Fitters reach a robot's battery and cable couplers through its deck, and this piece closes that opening. It lies under the lowest shelf, out of the way of the goods, and carries nothing but a wiping hand.

The deck's white plastic cover is 2.4 mm thick and has an opening of 331 x 491 mm with 30.5 mm corners. Under it lies a steel plate with a window of 290 x 450 mm on the same centre, and M4 threads at ±155 mm across and ±200 mm along. The closed deck should look flat and be easy to wipe. Crumbs and small parts must not fall through to the battery.

The hatch has to come off without a lever once it is released, since a screwdriver would mark the cover. Indoors; 500 a year.

A flat sheet is all this needs: 2.5 mm white ABS, milled to shape with no forming tool. It must not be laser-cut, which melts and browns the edges of ABS and gives off poisonous fumes. It matches the 2.4 mm cover to within 0.1 mm, so the deck reads as one surface.

At 330 x 490 mm with 30 mm corners it has 0.5 mm of play all round. It rests on a 20 mm border of the steel plate, where four M4 screws hold it through 4.5 mm holes.

For lifting, each long edge has a half-round notch of 12 mm radius at its middle. Fingertips press lightly on the two edges, toward each other, and friction lifts the sheet. It weighs 4.1 N, so at a friction coefficient of 0.5 each side needs a press of 4.1 / (2 x 0.5) = 4.1 N. That is the least that lifts it, and smooth or dusty fingers press harder. The sheet sags a little over the window, but it would take on the order of 100 N to make it bow down. The notches end 8 mm short of the plate's window, so there is steel under them and nothing drops through.

The part in build123d (millimetres):

```python
"""Deck hatch. Lies flush in the deck cover, over the battery and the couplers."""

from build123d import *

CLEAR = {2: 2.4, 3: 3.4, 4: 4.5, 5: 5.5, 6: 6.6, 8: 9}  # clearance holes by thread
DECK_HATCH = (330, 490, 30)
DECK_HATCH_T = 2.5
DECK_HATCH_SCREW = (155, 200)


def corners(x, y):
    """The four points at plus and minus x and y."""
    return [(sx * x, sy * y) for sy in (-1, 1) for sx in (1, -1)]


def deck_hatch_outline(play=0):
    with BuildSketch() as outline:
        RectangleRounded(DECK_HATCH[0] + 2 * play, DECK_HATCH[1] + 2 * play, DECK_HATCH[2] + play)
    return outline.sketch


with BuildPart() as hatch:
    with BuildSketch():
        add(deck_hatch_outline())
        with Locations(corners(*DECK_HATCH_SCREW)):
            Circle(CLEAR[4] / 2, mode=Mode.SUBTRACT)
        with GridLocations(DECK_HATCH[0], 0, 2, 1):  # for a fingertip
            Circle(12, mode=Mode.SUBTRACT)
    extrude(amount=DECK_HATCH_T)

result = hatch.part
```
